The flight controller of a drone must be kept from the frame's vibration. It rides on a small tray carried by four rubber balls, and this is the tray. Datum: its centre.
- The balls stand at x = ±32, y = ±30. Each has a neck for a 7 mm hole in a plate 2 mm thick, with a lip 11 mm across, and is rated for 30 g.
- The controller is 50 x 82 x 15 mm and weighs 38 g. It is held by a foam pad 30 mm square at the centre.
- Posts 6 mm thick stand at x = ±50, y = -40 and must not be touched as the tray sways.
- The frame lies 6 mm below.
- 200 a year.

The balls' necks fix the thickness at 2 mm, and phenolic laminate comes in that size and routes cleanly. The tray weighs about 15 g. With the controller that makes some 13 g on each ball, well under the 30 g it is rated for.

Each 7 mm hole sits in a rounded lobe 17 mm wide. That leaves at least 4 mm of material around the hole, and the ball's lip is covered all round. The whole tray is 79 x 75 mm, so its rounded corners stay about 10 mm from the posts and have room to sway.

The two sides are cut in by 7.5 mm between the lobes. The middle stays solid, because the foam pad needs a flat seat there. There are no screws: the balls snap into their holes, and the controller is stuck down.

The part in build123d (millimetres):

```python
"""Controller plate."""

from build123d import *

PLATE_T = 2
DAMPER_HOLE = 7
DAMPER_LOBE = 15
FC_DAMPERS = (64, 60)


def grid(size):
    return [(sx * size[0] / 2, sy * size[1] / 2) for sx in (-1, 1) for sy in (-1, 1)]


def damper_outline(spacing):
    """A waisted plate with a lobe for each of four dampers."""
    with BuildSketch() as outline:
        RectangleRounded(spacing[0] + DAMPER_LOBE, spacing[1] + DAMPER_LOBE, DAMPER_LOBE / 2)
        with Locations(*[(s * (spacing[0] + DAMPER_LOBE) / 2, 0) for s in (1, -1)]):
            RectangleRounded(DAMPER_LOBE, spacing[1] - DAMPER_LOBE - 4, 5, mode=Mode.SUBTRACT)
        with Locations(*grid(spacing)):
            Circle(DAMPER_HOLE / 2, mode=Mode.SUBTRACT)
    return outline.sketch


with BuildPart() as plate:
    extrude(damper_outline(FC_DAMPERS), PLATE_T)

result = plate.part
```
